- A dummy headlamp, yellow, that closes the end of a barrel on the front of a black toy robot. It gives no light.
- The barrel is ABS, 19 mm outside, with a bore of 15.3 at its mouth that narrows by 1° a side. Its end face is flat, and the body's wall closes it behind.
- It must not come off when a child pulls with 90 N, and no sharp edge may show.
- Two on each lamp: 100,000 a year.

The pull decides the joint, since nothing behind the barrel can be reached to screw or clip it. The lamp is moulded in ABS, which cements well to an ABS barrel.

- A ring spigot, 15.1 across and 1.5 deep, leaves about 0.1 mm a side for cement. Its side area above the chamfer is 57 mm², so 90 N asks 1.6 MPa of the bond, before counting the end face.
- A 0.3 chamfer leads the spigot into the narrowing bore.
- The disc is 17.5 across: it covers the bore and leaves 0.75 of the barrel's end as a dark ring, which hides a small offset.
- The disc is 1.8 thick, with its front edge rounded to 0.8. The spigot is hollow, with a 1.2 wall, so no thick spot sinks the visible face.
- The mould parts behind the disc and needs no slide.

The model, in CadQuery:

```python
"""Headlamp."""

import cadquery as cq

RIB = 1.2
LAMP_D = 17.5
LAMP_T = 1.8
BARREL_BORE = 15.3

lamp = cq.Workplane("XY").circle(LAMP_D / 2).extrude(LAMP_T).faces(">Z").edges().fillet(0.8)

spigot = (
    cq.Workplane("XY", origin=(0, 0, -1.5))
    .circle(BARREL_BORE / 2 - 0.1)
    .circle(BARREL_BORE / 2 - 0.1 - RIB)
    .extrude(1.5)
    .faces("<Z")
    .edges(cq.selectors.RadiusNthSelector(-1))
    .chamfer(0.3)
)

result = lamp.union(spigot)
```
